A robot vacuum's nose rests on one small swivelling wheel. Design what holds that wheel and turns with it. The datum is the swivel axis; heights are above the floor.

The chassis has a round well, 45 across at its mouth 14 high, narrowing by 2° a side up to its floor at 25.5. From there a plain ABS socket, 7.3 across and narrowing to 7.1 at its top, runs up to 35. Above the socket there is room for a washer, 9 across, and a 2.9 x 9.5 tapping screw.

The wheel is 22 across and 8 wide, and turns on a steel pin 2 x 24, knurled at one end, that must stay fixed in your part. It has to follow any change of direction by itself, without end. It carries 3.3 N in use, and 17 N if the robot is put down nose first. Hair and grit get in, and nobody greases it. Yearly need: 100,000.

It has to turn dry in an ABS socket, so I make it of acetal. A 7 mm stem fills the socket, and a 10 mm collar takes the thrust on the well's floor. The stem ends 0.3 mm above the socket, so the washer holds it without clamping it.

The wheel trails the axis by 8 mm, which makes it swing into line. At 3.3 N that offset loads the stem with 26 N·mm, about 3 N at each end of the socket. The body is a dome 36 across, leaving about 5 mm round it at the well's mouth for hair to fall out.

The slot is 9 wide, half a millimetre more than the wheel on each side, with 1.2 mm above it. Walls are 1.6 mm and the inside is hollow. The pin presses into 1.98 holes across the part, and its knurl bites into the acetal. The holes need a slide on each side of the mould.

CAD program (build123d, mm):

```python
"""Caster fork. z = 0 is the robot's top face and +z points down, so a height above the floor is 78 - z.
The swivel axis is x = y = 0, and the wheel trails toward +x."""

import math
from build123d import *

CUT = Mode.SUBTRACT
THIN = 1.5
DRAFT = 0.6
THIN_COVE = THIN / 2
PILOT_D = 2.3
PIN_TIGHT_D = 1.98
GROUND_Z = 78  # where the floor lies when the robot stands on its wheels
CASTER_WELL_Z = 52.5
CASTER_D, CASTER_TOP_Z, CASTER_WHEEL_D, CASTER_WHEEL_W, TRAIL = 36, 72, 22, 8, 8
CASTER_STEM_D = 7
CASTER_SOCKET_Z = 43


def disc(d, *places):
    with BuildSketch() as sketch:
        with Locations(*places or [(0, 0)]):
            Circle(d / 2)
    return sketch.sketch


def slab(x0, x1, y0, y1, r=0, grow=0):
    with BuildSketch() as sketch:
        with Locations(((x0 + x1) / 2, (y0 + y1) / 2)):
            Rectangle(x1 - x0 + 2 * grow, y1 - y0 + 2 * grow)
        if r and r + grow > 0:
            fillet(sketch.vertices(), r + grow)
    return sketch.sketch


def prism(outline, z0, z1, lean=DRAFT, edge=0, behind=0):
    """The outline at z0, narrowing by its draft toward z1; edge rounds the far end, behind runs on past z0."""
    way = math.copysign(1, z1 - z0)
    solids = []
    for face in outline.faces():
        solid = Solid.extrude(Pos(0, 0, z0 - way * behind) * face, (0, 0, z1 - z0 + way * behind))
        if lean:
            walls = [f for f in solid.faces() if abs(f.normal_at().Z) < 0.5]
            solid = solid.draft(walls, Plane((0, 0, z0), z_dir=(0, 0, way)), lean)
        if edge > 0:
            solid = solid.fillet(edge, solid.faces().sort_by(Axis.Z)[-1 if way > 0 else 0].outer_wire().edges())
        solids.append(solid)
    return Part(solids)


def pad(outline, z0, z1, lean=DRAFT, **more):
    add(prism(outline, z0, z1, lean, **more).solids())


def pocket(outline, z0, z1, lean=DRAFT, **more):
    add(prism(outline, z0, z1, lean, **more).solids(), mode=CUT)


def round_along(point, r):
    """Rounds the edge next to a point, and on along all that continue it."""
    fillet(min(edges(), key=lambda edge: edge.distance_to(point)), r)


def cores(d, places, z0, z1, lead_in=0, lean=0):
    """The pins that core round holes from z0 to z1, with a lead-in at z0; lean narrows them toward z1."""
    mouth = [(d / 2 + min(lead_in, 0.4), z0), (d / 2, z0 + math.copysign(lead_in, z1 - z0))] if lead_in else [(d / 2, z0)]
    tip = (d / 2 - abs(z1 - z0) * math.tan(math.radians(lean)), z1)
    pin = Solid.revolve(Face(Wire.make_polygon([(r, 0, z) for r, z in [(0, z0), *mouth, tip, (0, z1)]])), 360, Axis.Z)
    return [Pos(*at) * pin for at in places]


def pilots(places, z0, z1, d=PILOT_D):
    """The drafted holes in which tapping screws form their threads."""
    return cores(d + 0.05, places, z0, z1, 0.3, DRAFT)


def rod(d, start, end):
    way = Vector(end) - Vector(start)
    return Solid.make_cylinder(d / 2, way.length, Plane(start, z_dir=way))


CASTER_AXLE_Z = GROUND_Z - CASTER_WHEEL_D / 2


def fork_skin(inset=0):
    base = CASTER_WELL_Z + 0.5
    with BuildPart() as skin:
        pad(disc(CASTER_D - 2 * inset), base, CASTER_TOP_Z - inset, edge=12 - inset, behind=bool(inset))
        half = CASTER_WHEEL_W / 2 + 0.5
        pocket(slab(TRAIL - CASTER_WHEEL_D / 2 - 1, CASTER_D, -half, half, 1, inset), CASTER_AXLE_Z, base + 1.8 - 2 * inset, edge=THIN_COVE + inset, behind=10)
    return skin.part


def caster_pin_bore():
    return rod(PIN_TIGHT_D, (TRAIL, -CASTER_D / 2, CASTER_AXLE_Z), (TRAIL, CASTER_D / 2, CASTER_AXLE_Z))


with BuildPart() as hollow:
    add(fork_skin(1.6))
    round_along((TRAIL - CASTER_WHEEL_D / 2 - 2.6, 0, CASTER_TOP_Z - 1.6), THIN_COVE)
with BuildPart() as fork:
    add(fork_skin())
    add(hollow.part, mode=CUT)
    pad(disc(CASTER_STEM_D + 3), CASTER_WELL_Z + 1, CASTER_WELL_Z + 0.1, 0)  # thrust collar and stem
    pad(disc(CASTER_STEM_D), CASTER_WELL_Z + 0.1, CASTER_SOCKET_Z - 0.3)
    add(pilots([(0, 0)], CASTER_SOCKET_Z - 0.3, CASTER_WELL_Z + 0.5), mode=CUT)
    add(caster_pin_bore(), mode=CUT)

result = fork.part
```
